Design the replaceable foot of a drone's landing leg, which meets stones, mud and spray chemicals and also gives people a hold when they lift the aircraft. Positions are in mm out along the leg and up from the ground: the leg's lower bar follows a line from (124, 43) to (252, 17), is 28 mm deep tapering to 23 and 26 mm wide, but fills only one side of its middle plane between 132 and 236 out, where it ends, and takes 4.2 mm tapping screws from the free side at (150, 37.8) and (226, 22.4). The ground pushes up with as much as 400 N at 258 out, and the yearly need is 2,000.

This is the piece that strikes stones, so toughness matters more than stiffness. HDPE dents where a glass-filled plastic would chip, and spray chemicals don't harm it. It is injection moulded, parted in the middle plane.

The foot supplies the missing half of the bar from 132 to 236 mm out, and the full width beyond. Two 4.5 mm holes pass the screws into the leg. At the outer screw the landing bends it with 400 N x 32 mm = 12.8 N m. Flanges 3.4 mm thick give about 830 mm³, so the stress is 15 MPa, below the yield of HDPE.

The ground meets a round pad, 30 mm across and 32 mm wide, hollowed from both sides to keep its walls even.

From the pad a band 4.4 mm thick rises to about 99 mm and returns to the bar. It leaves an opening some 58 mm high for a hand.

The model, in FreeCAD:

```python
"""Main skid. The sprung foot: a band that rises to a grip, and half of the lower bar."""

import math
import FreeCAD as App
import Part
from FreeCAD import Vector

DRAFT, FINE_DRAFT = 1, 0.6
BIG_CLEAR = 4.5  # for M4
LEG_HALF = 13
LEG = [(4, 370, 11), (8, 296, 13), (17, 240, 16), (30, 192, 15), (50, 146, 13.5), (82, 92, 13), (124, 43, 14), (252, 17.2, 11.5)]  # out, up, half depth; deeper at the lap
LAP_FLANGE = 3.4
LEG_WEB = 1.6
LAP_BOLTS = [(150, 37.8), (226, 22.4)]
LAP_FROM = 132
LAP_TO = 236
LOOP, LOOP_BAND, FOOT_AT, FOOT_D, FOOT_EYE = [(126, 38, 0), (266, 14, 0), (223, 106, 14)], 4.4, (258, 15), 30, (10, 5)


def tan(degrees):
    return math.tan(math.radians(degrees))


def unit(v):
    return Vector(v).normalize()


def oblong(x0, x1, y0, y1, r=0):
    return [(x0, y0, r), (x1, y0, r), (x1, y1, r), (x0, y1, r)]


def moved_in(corners, inset):
    """The corners with each side moved in by the inset; radii follow."""
    out = []
    for k, (x, y, r) in enumerate(corners):
        before, after = corners[k - 1], corners[(k + 1) % len(corners)]
        u = unit(Vector(x - before[0], y - before[1], 0))
        v = unit(Vector(after[0] - x, after[1] - y, 0))
        turn = u.cross(v).z
        shift = (v - u) * (inset / turn)
        out.append((x + shift.x, y + shift.y, r and max(r - math.copysign(1, turn) * inset, 0.4)))
    return out


def outline(corners, z=0, inset=0):
    """A closed wire of straights and arcs at height z."""
    corners = moved_in(corners, inset)
    points, n = [Vector(x, y, z) for x, y, _ in corners], len(corners)
    sides = [points[(k + 1) % n] - points[k] for k in range(n)]
    turns = [sides[k - 1].getAngle(sides[k]) for k in range(n)]
    wanted = [corners[k][2] * math.tan(turns[k] / 2) for k in range(n)]
    room = [min(1, 0.98 * sides[k].Length / max(wanted[k] + wanted[(k + 1) % n], 1e-9)) for k in range(n)]
    back = [wanted[k] * min(room[k - 1], room[k]) for k in range(n)]
    edges = []
    for k, p in enumerate(points):
        u, v = unit(sides[k - 1]), unit(sides[k])
        start, end = p - u * back[k], p + v * back[k]
        if back[k]:
            chord_middle = (start + end) * 0.5
            middle = chord_middle + (p - chord_middle) * (math.tan(turns[k] / 4) / math.tan(turns[k] / 2))
            edges.append(Part.Arc(start, middle, end).toShape())
        edges.append(Part.LineSegment(end, points[(k + 1) % n] - v * back[(k + 1) % n]).toShape())
    return Part.Wire(edges)


def skin(*wires):
    return Part.makeLoft(list(wires), True, True)


def slab(corners, z0, z1, draft=DRAFT, inset=0):
    """The outline drawn from z0 to z1, narrowing by its draft."""
    return skin(outline(corners, z0, inset), outline(corners, z1, inset + abs(z1 - z0) * tan(draft)))


def waisted(corners, z0, z1, draft=DRAFT, inset=0):
    """The outline drafted both ways from a parting at z = 0."""
    return skin(*(outline(corners, z, inset + abs(z) * tan(draft)) for z in (z0, 0, z1)))


def peg(x, y, d, z0, z1, draft=DRAFT):
    """A round of diameter d at z0, narrowing toward z1."""
    h = abs(z1 - z0)
    return Part.makeCone(d / 2, d / 2 - h * tan(draft), h, Vector(x, y, z0), Vector(0, 0, z1 - z0))


def cored(x, y, d, z0, z1):
    """A hole that two pins form, meeting at z = 0."""
    return [peg(x, y, d, 0, z, -FINE_DRAFT) for z in (z0, z1)]


def leg_outline():
    """The skid's side view: out along x, up along y."""
    line = [Vector(s, z, 0) for s, z, _ in LEG]
    steps = [unit(b - a) for a, b in zip(line, line[1:])]
    ways = [steps[0], *(a + b for a, b in zip(steps, steps[1:])), steps[-1]]
    radii = [6, *[400] * (len(line) - 3), 40, 4]

    def flank(side):
        out = []
        for p, w, row, r in zip(line, ways, LEG, radii):
            q = p + unit(Vector(w.y, -w.x, 0)) * (side * row[2])
            out.append((q.x, q.y, r))
        return out

    return flank(1) + flank(-1)[::-1]


def leg_beam():
    """The leg's lower end, with bosses for the lap's bolts."""
    beam = waisted(leg_outline(), -LEG_HALF, LEG_HALF, FINE_DRAFT)
    beam = beam.cut([slab(leg_outline(), s * LEG_WEB, s * (LEG_HALF + 1), -FINE_DRAFT, LAP_FLANGE) for s in (-1, 1)])
    return beam.fuse([peg(x, y, 9, -LEG_HALF, 0, -DRAFT) for x, y in LAP_BOLTS])


beam = leg_beam()

skid = waisted(LOOP, -LEG_HALF, LEG_HALF, FINE_DRAFT)
skid = skid.cut(waisted(LOOP, -LEG_HALF - 1, LEG_HALF + 1, -FINE_DRAFT, LOOP_BAND))
skid = skid.cut([
    slab(leg_outline(), 0, LEG_HALF + 1, -DRAFT, -0.3),
    slab(leg_outline(), 0, -LEG_HALF - 1, -FINE_DRAFT, 1),
    waisted(oblong(100, LAP_FROM + 2, 0, 100), -20, 20, -DRAFT),
])
skid = skid.fuse(beam.common(slab(oblong(LAP_FROM, 300, -20, 120), 0, -LEG_HALF - 1)))
skid = skid.fuse([
    beam.common(slab(oblong(LAP_TO + 0.3, 300, -20, 120), 0, LEG_HALF + 1)),
    *(peg(*FOOT_AT, FOOT_D, 0, s * (LEG_HALF + 3)) for s in (-1, 1)),
])
skid = skid.cut([peg(*FOOT_AT, FOOT_D - 2 * LOOP_BAND, s * LEG_WEB, s * (LEG_HALF + 4), -DRAFT) for s in (-1, 1)])
skid = skid.fuse([peg(*FOOT_AT, FOOT_EYE[0], s * LEG_HALF, 0, -DRAFT) for s in (-1, 1)])
skid = skid.cut([
    *cored(*FOOT_AT, FOOT_EYE[1], -LEG_HALF - 1, LEG_HALF + 1),
    *(peg(x, y, BIG_CLEAR, 0, -LEG_HALF, -FINE_DRAFT) for x, y in LAP_BOLTS),
])

result = skid.removeSplitter()
Part.show(result)
```
